- Guides 6 mm drills and probes that a surgeon pushes through by hand or turns with a power tool.
- Bore class 6 F7, guiding over at least 40 mm.
- Holder: a PPSU block with a reamed 9 mm bore right through it, about 53 mm long on the axis. The sleeve stays in it for good and must not stand out at either end.
- Instruments are often brought in at a slant and must find the bore from both sides.
- Side load: 50 N at either mouth.
- Blood, saline, and steam at 134 °C after every operation.
- 50 a year.

Hard drills turning in the bore would wear a soft sleeve, and steam would rust a plain one. Stainless steel 420 answers both: it is turned, hardened to about 50 HRC, then ground outside and, from each end, inside.

The bore is 6.02 mm, within F7. The sleeve is 50 mm long, so it stays inside the 53 mm block. Both mouths open to 7.6 mm at 30° to the axis and catch a slanted tip. They take 1.4 mm each, which leaves 47 mm of guiding bore. A 6 mm instrument with 0.02 mm of play can then tilt by only 0.02 / 47. It tilts about the middle of the bore, so at 150 mm beyond the sleeve it strays by 175 × 0.02 / 47, or 0.07 mm.

Outside it measures 9.08 mm, a press of 0.08 mm. That is much for metal, but PPSU gives way and keeps its grip. The wall is 1.5 mm. Chamfers of 0.4 mm at both ends lead it into the plastic without shaving it.

The model, in CadQuery:

```python
"""Guide sleeve."""

import math
import cadquery as cq

GUIDE_D = 6.02
GUIDE_MOUTH = 7.6
SLEEVE_D = 9
SLEEVE_PRESS = 0.08
SLEEVE_LENGTH = 50
LEAD = 0.4


def sleeve_profile(stock=0):
    """stock: what is left inside and outside for grinding. Both mouths open at 30 degrees."""
    bore, mouth, r = GUIDE_D / 2 - stock, GUIDE_MOUTH / 2, (SLEEVE_D + SLEEVE_PRESS) / 2 + stock
    cone = (mouth - bore) / math.tan(math.radians(30))
    lead = LEAD + stock
    return [
        (mouth, SLEEVE_LENGTH),
        (r - lead, SLEEVE_LENGTH),
        (r, SLEEVE_LENGTH - lead),
        (r, lead),
        (r - lead, 0),
        (mouth, 0),
        (bore, cone),
        (bore, SLEEVE_LENGTH - cone),
    ]


result = cq.Workplane("XZ").polyline(sleeve_profile()).close().revolve(360, (0, 0, 0), (0, 1, 0))
```
